- Surrounds one drive wheel under a delivery robot's floor plate, and holds the rubber buffer that ends the wheel's drop.
- Datum: the plate's underside, on the robot's centre line above the axle; x rearward, y outward, z up. The robot's other side is a mirror image.
- M6 studs hang from the plate at (101, 66), (101, 148) and (-101, 66).
- Tyre: 140 diameter, 44 wide, centred at y 136, z -35. It moves 10 mm up and 12 down, and swings 5 mm forward as it drops. The motor's 44 mm boss ends at y 108.
- It is fitted from below, over the hanging wheel.
- The buffer's M6 stud enters from above at (45, 96), seated at z -65. It bears about 60 N when the robot is lifted.
- A flat guard closes the outer side from y 164.
- Stay within x ±115 and 30 mm clear of the floor, which lies at z -105.
- Wet, dirty floors; 600 a year.

The wheel needs a tray round it that can be lifted over the tyre. A hat section does this in one piece: 2 mm steel, laser-cut and folded, with two ears under the floor plate and a floor whose upper face lies at z -65 for the buffer.

The floor's opening is 154 mm long. With the wheel at its lowest, 5 mm forward, the tyre still has 4 mm in front of it. It is open toward the guard, and its inner edge is 7 mm from the tyre. As the wheel drops, the motor's boss dips below the floor's upper face only 1 mm from that edge, so a relief 50 mm long and 4 deep gives it room.

Left and right would need mirrored hole patterns. Four stud holes instead of three, and a clinch nut hole at both x 45 and x -45, let one piece serve both sides. The stud holes are 7.5 mm, because their pattern spans four folds.

The part in OpenSCAD (millimetres):

```openscad
// Drive carrier. A hat section under the floor plate, round the drive wheel.

$fn = 96;
eps = 0.1;

BRACKET_T = 2;
CARRIER_T = 2;
WHEEL_D = 140;
WHEEL_W = 44;
WHEEL_Y = 136;
CARRIER_L = 174;
CARRIER_H = 67;
CARRIER_OUT = 166;
CARRIER_IN = 56;
CARRIER_EAR = 110;
CARRIER_HOLE_X = 101;
CARRIER_HOLE_Y = [66, 148];
TYRE_ROOM = 7;
BOSS_RELIEF = [50, 4];  // the hub motor's bearing boss dips through the carrier's floor as the wheel drops
BOSS_RELIEF_R = 2;
ARM_T = 8;
ARM_Y = 100;
SPRING_X = 45;
SPRING_Y = ARM_Y - ARM_T / 2;
WIDE_6 = 7.5;  // where the pattern spans welds or folds
CLINCH_6 = 8.7;
SIDES = [-1, 1];

x = CARRIER_L / 2;
out = CARRIER_OUT - BRACKET_T;
inner = CARRIER_T;  // bend radii
outer = inner + CARRIER_T;

function arc(centre, r, from, to, steps = $fn / 4) =
    [for (i = [0:steps])
        let (a = from + (to - from) * i / steps)
        centre + r * [cos(a), sin(a)]];

// Each bend: centre, start angle, end angle, radius below, radius above
bends = [
    [[-x - inner, -CARRIER_T - inner], 90, 0, inner, outer],
    [[-x + outer, -CARRIER_H + outer], 180, 270, outer, inner],
    [[x - outer, -CARRIER_H + outer], 270, 360, outer, inner],
    [[x + inner, -CARRIER_T - inner], 180, 90, inner, outer]
];

// The section of bent sheet
module hat() {
    near = [
        [-CARRIER_EAR, -CARRIER_T],
        for (b = bends) each arc(b[0], b[3], b[1], b[2]),
        [CARRIER_EAR, -CARRIER_T]
    ];
    far = [
        [-CARRIER_EAR, 0],
        for (b = bends) each arc(b[0], b[4], b[1], b[2]),
        [CARRIER_EAR, 0]
    ];
    polygon(concat(near, [for (i = [len(far) - 1:-1:0]) far[i]]));
}

module rounded_rectangle(size, r) {
    offset(r = r)
        square([size[0] - 2 * r, size[1] - 2 * r], center = true);
}

difference() {
    translate([0, out, 0])
        rotate([90, 0, 0])
            linear_extrude(height = out - CARRIER_IN)
                hat();

    // the tyre comes through here
    translate([0, 0, -CARRIER_H - eps])
        linear_extrude(height = CARRIER_T + 2 * eps) {
            translate([0, out])
                rounded_rectangle([WHEEL_D + 2 * TYRE_ROOM,
                                   2 * (out - WHEEL_Y + TYRE_ROOM) + WHEEL_W], 4);
            translate([0, WHEEL_Y - WHEEL_W / 2 - TYRE_ROOM])
                rounded_rectangle([BOSS_RELIEF[0], 2 * BOSS_RELIEF[1]], BOSS_RELIEF_R);
        }

    // four, so that one piece serves both sides
    for (side = SIDES, y = CARRIER_HOLE_Y)
        translate([side * CARRIER_HOLE_X, y, -CARRIER_T - eps])
            cylinder(h = CARRIER_T + 2 * eps, d = WIDE_6);

    // the rear one takes the lower buffer
    for (side = SIDES)
        translate([side * SPRING_X, SPRING_Y, -CARRIER_H - eps])
            cylinder(h = CARRIER_T + 2 * eps, d = CLINCH_6);
}
```
